Closes the underside of a servo that is also a model car's wheel knuckle, and joins it to the lower arm. Datum: steering axis x = y = 0, underside z = 0, mm.

- Middle case: meets at z = 8.3; outline 32.0 × 16.6 from y = −12.4, corners R1.5 front, R5 rear; walls 0.8.
- Lower arm: M3 ball stud, 4 of thread, at y = −4, 0 or 4.
- M1.6 screws: two from above at (±6.5, −6.3), tips at z = 4.0; two from below at (±5.9, 16.1), 18 long, into threads from z = 17.6 to 20.6.
- Motor: Ø10 at (−1.6, 11.3), bottom at z = 2.7, tags 3.0 either side of its axis in x, down to z = 1.4, two wires from the front.
- Control board: 1.0 thick, rear face y = −8.5, foot 5.4 wide down to z = 1.5.
- Lead grommet in the front wall: neck 3.3 × 5.5, centred at z = 6.2.
- Load: 3.9 N from the wheel, plus kerb knocks. Dry, dusty tracks.
- 2,000 a year.

The stud threads and the board's groove need accurate metal, and 2,000 a year doesn't repay a die. I mill it from 6061-T6 and anodise it.

The stud holes share one boss, 4.4 mm wide and 6.4 mm high. They are tapped 4.8 mm deep, for 4 mm of full thread behind the tap's lead, and drilled 5.6 mm with a flat end, which leaves a 0.8 mm floor above them. A common 118° drill taken to that depth would run its point 0.75 mm further and leave only 0.05 mm, so a 2.5 mm end mill finishes the holes. Beside and behind the boss a sump goes down to 0.8 mm above the underside, giving the wires and motor tags their way. A 10.3 mm pocket clears the motor.

The board stands in a groove 1.1 mm wide. The grommet's notch is 3.0 mm wide, so it squeezes the neck 0.15 mm a side.

The front screws get 4.3 mm of thread. The rear heads sit in counterbores 2.1 mm deep, which puts the screw tips at z = 20.1. Four pads 0.6 mm high, with 0.05 mm of play, centre the part in the middle case. The lowest 5 mm has R5 corners and a 2.3 mm chamfer.

The part in build123d (millimetres):

```python
"""Bottom case."""

from build123d import *

CASE_L = 32.0
CASE_W = 16.6
FRONT = -12.4
REAR, SIDE = FRONT + CASE_L, CASE_W / 2
FRONT_R, REAR_R = 1.5, 5.0
KEEL_H, KEEL_CHAMFER = 5.0, 2.3  # the keel is the lower part of the bottom case, round at all four corners
LOW_SEAM = 8.3
SEAM_CHAMFER = 0.15
CASE = [(SIDE, FRONT, FRONT_R), (SIDE, REAR, REAR_R)]
KEEL = [(SIDE, FRONT, REAR_R), (SIDE, REAR, REAR_R)]
SCREW_D = 1.6
SCREW_CORE = 1.25
SCREW_CLEAR = 1.7
FRONT_SCREW_X, FRONT_SCREW_Y = 6.5, -6.3
FRONT_SCREWS = [(s * FRONT_SCREW_X, FRONT_SCREW_Y) for s in (1, -1)]
REAR_SCREW_X, REAR_SCREW_Y, REAR_SEAT, REAR_COUNTERBORE = 5.9, 16.1, 2.1, 3.0
REAR_SCREWS = [(s * REAR_SCREW_X, REAR_SCREW_Y) for s in (1, -1)]
FRONT_TAP_END = 3.45
FRONT_HOLE_END = 2.85
WALL = 0.8
CORNER = 1.55
LEAD_IN = 0.3
IN_SIDE, IN_FRONT, IN_REAR, IN_REAR_R = SIDE - WALL, FRONT + WALL, REAR - WALL, REAR_R - WALL
POST_X, POST_FRONT, POST_REAR = FRONT_SCREW_X - 1.6, FRONT_SCREW_Y - 1.6, FRONT_SCREW_Y + 1.6  # metal round the front screws
LIP_H, LIP_PLAY = 0.6, 0.05
STUD_BOSS_TOP, BOSS_LEVEL, TRAY_FLOOR, SUMP_FLOOR = 6.4, 4.4, 2.5, 0.8
RIB_X, RIB_FRONT, RIB_REAR = 6.7, 6.8, 10.2
LIP = [(IN_SIDE - LIP_PLAY, IN_FRONT + LIP_PLAY, CORNER), (IN_SIDE - LIP_PLAY, POST_FRONT - LIP_PLAY, CORNER)]
TRAY_FRONT = [(POST_X, IN_FRONT, CORNER), (POST_X, POST_REAR, 1.0), (IN_SIDE, POST_REAR, CORNER), (IN_SIDE, RIB_FRONT - 1.4, CORNER), (RIB_X, RIB_FRONT, 1.0),
              (RIB_X, RIB_REAR, 1.0), (IN_SIDE, RIB_REAR + 1.4, CORNER)]
UPPER_TRAY = [*TRAY_FRONT, (IN_SIDE, IN_REAR, IN_REAR_R)]
LOWER_TRAY = [*TRAY_FRONT, (IN_SIDE, 13.9, CORNER), (3.7, 13.9, 2.2), (3.7, IN_REAR, CORNER)]
STUD_D, STUD_CORE, STUD_PITCH, STUD_TAP, STUD_HOLE, STUD_BOSS_W, STUD_BOSS_R = 3.0, 2.5, 4.0, 4.8, 5.6, 4.4, 2.1  # full thread for 4 mm of stud
STUDS = [(0, k * STUD_PITCH) for k in (-1, 0, 1)]
SUMP = [(STUD_BOSS_W / 2, STUD_PITCH + STUD_BOSS_W / 2, STUD_BOSS_R), (STUD_BOSS_W / 2, -STUD_PITCH, CORNER), (5.8, -STUD_PITCH, CORNER), (5.8, 12.8, CORNER), (3.0, 16.8, CORNER)]
MOTOR_AT = (-1.6, 11.3)
MOTOR_POCKET_D = 10.3
CONTROL_BACK = -8.5
SLOT_L = 6.6
SLOT_W = 1.1
GROOVE_FLOOR = 1.5
SLOT_Y = CONTROL_BACK - SLOT_W / 2
GROMMET_Z = 6.2
NOTCH_W = 3.0
NOTCH_H = 5.2
UP = (Align.CENTER, Align.CENTER, Align.MIN)
DOWN = (Align.CENTER, Align.CENTER, Align.MAX)


def level(z):
    return Plane.XY.offset(z)


def outline(half):
    """A symmetric outline from the corners (x, y, radius) of its right half."""
    corners = [*half, *[(-x, y, radius) for x, y, radius in reversed(half)]]
    with BuildSketch() as shape:
        Polygon(*[c[:2] for c in corners], align=None)
        for x, y, radius in corners:
            if radius:
                fillet(shape.vertices().sort_by_distance((x, y, 0))[0], radius)
    return shape.sketch


def stud_boss():
    with BuildSketch() as shape:
        RectangleRounded(STUD_BOSS_W, 2 * STUD_PITCH + STUD_BOSS_W, STUD_BOSS_R)
    return shape.sketch


def board_slot():
    with BuildSketch() as shape:
        with Locations((0, SLOT_Y)):
            SlotOverall(SLOT_L, SLOT_W)
    return shape.sketch


def lip_bars():
    """Two bars across the bottom case, of which the tray leaves the ends."""
    with BuildSketch() as shape:
        add(outline(LIP))
        with Locations((0, (RIB_FRONT + RIB_REAR) / 2)):
            RectangleRounded(2 * (IN_SIDE - LIP_PLAY), 2.4, 0.5)
    return shape.sketch


def between_lips():
    """What is cut from the bars, to leave four pads that centre the bottom case in the middle case."""
    with BuildSketch() as shape:
        add(outline(UPPER_TRAY))
        with Locations((0, (POST_FRONT + IN_FRONT) / 2)):
            Rectangle(2 * (POST_X + 0.2), CASE_W / 2)
    return shape.sketch


def grommet_notch():
    """The notch in the front wall, as seen from the front, with a lead-in at each side of the seam."""
    x, half = NOTCH_W / 2, NOTCH_H / 2
    side = [(x, GROMMET_Z - half), (x, LOW_SEAM - LEAD_IN), (x + LEAD_IN, LOW_SEAM), (x, LOW_SEAM + LEAD_IN), (x, GROMMET_Z + half)]
    with BuildSketch(Plane.XZ.offset(-FRONT)) as shape:
        Polygon(*side, *[(-x, z) for x, z in reversed(side)], align=None)
    return shape.sketch


def rim(part, at, z):
    """The edges at height z of the hole or slot round a place."""
    wires = [wire for face in part.faces().filter_by(Plane.XY).filter_by_position(Axis.Z, z - 0.01, z + 0.01) for wire in face.inner_wires()]
    return min(wires, key=lambda wire: (wire.bounding_box().center() - Vector(*at, z)).length).edges()


with BuildPart() as case:
    extrude(outline(KEEL), KEEL_H)
    chamfer(case.edges().group_by(Axis.Z)[0], KEEL_CHAMFER)
    extrude(level(KEEL_H) * outline(CASE), LOW_SEAM - KEEL_H)
    chamfer(case.edges().group_by(Axis.Z)[-1], SEAM_CHAMFER)
    extrude(level(LOW_SEAM) * lip_bars(), LIP_H)
    chamfer(case.edges().group_by(Axis.Z)[-1], LEAD_IN)
    extrude(level(LOW_SEAM) * between_lips(), LIP_H, mode=Mode.SUBTRACT)
    # trays for board, wires and motor, round the stud boss
    extrude(level(BOSS_LEVEL) * outline(UPPER_TRAY), LOW_SEAM - BOSS_LEVEL, mode=Mode.SUBTRACT)
    extrude(level(TRAY_FLOOR) * outline(LOWER_TRAY), BOSS_LEVEL - TRAY_FLOOR, mode=Mode.SUBTRACT)
    extrude(level(TRAY_FLOOR) * stud_boss(), STUD_BOSS_TOP - TRAY_FLOOR)
    extrude(level(GROOVE_FLOOR) * board_slot(), TRAY_FLOOR - GROOVE_FLOOR, mode=Mode.SUBTRACT)
    chamfer(rim(case, (0, SLOT_Y), TRAY_FLOOR), LEAD_IN)
    extrude(level(SUMP_FLOOR) * outline(SUMP), BOSS_LEVEL - SUMP_FLOOR, dir=(0, 0, 1), mode=Mode.SUBTRACT)
    with Locations((*MOTOR_AT, TRAY_FLOOR)):
        Cylinder(MOTOR_POCKET_D / 2, BOSS_LEVEL - TRAY_FLOOR, align=UP, mode=Mode.SUBTRACT)
    extrude(grommet_notch(), 2 * WALL, both=True, mode=Mode.SUBTRACT)
    with Locations(*STUDS):
        Cylinder(STUD_D / 2, STUD_TAP, align=UP, mode=Mode.SUBTRACT)
        Cylinder(STUD_CORE / 2, STUD_HOLE, align=UP, mode=Mode.SUBTRACT)
    with Locations(*[(x, y, LOW_SEAM) for x, y in FRONT_SCREWS]):
        Cylinder(SCREW_D / 2, LOW_SEAM - FRONT_TAP_END, align=DOWN, mode=Mode.SUBTRACT)
        Cylinder(SCREW_CORE / 2, LOW_SEAM - FRONT_HOLE_END, align=DOWN, mode=Mode.SUBTRACT)
    with Locations(*REAR_SCREWS):
        Cylinder(SCREW_CLEAR / 2, BOSS_LEVEL, align=UP, mode=Mode.SUBTRACT)
        Cylinder(REAR_COUNTERBORE / 2, REAR_SEAT, align=UP, mode=Mode.SUBTRACT)

result = case.part
```
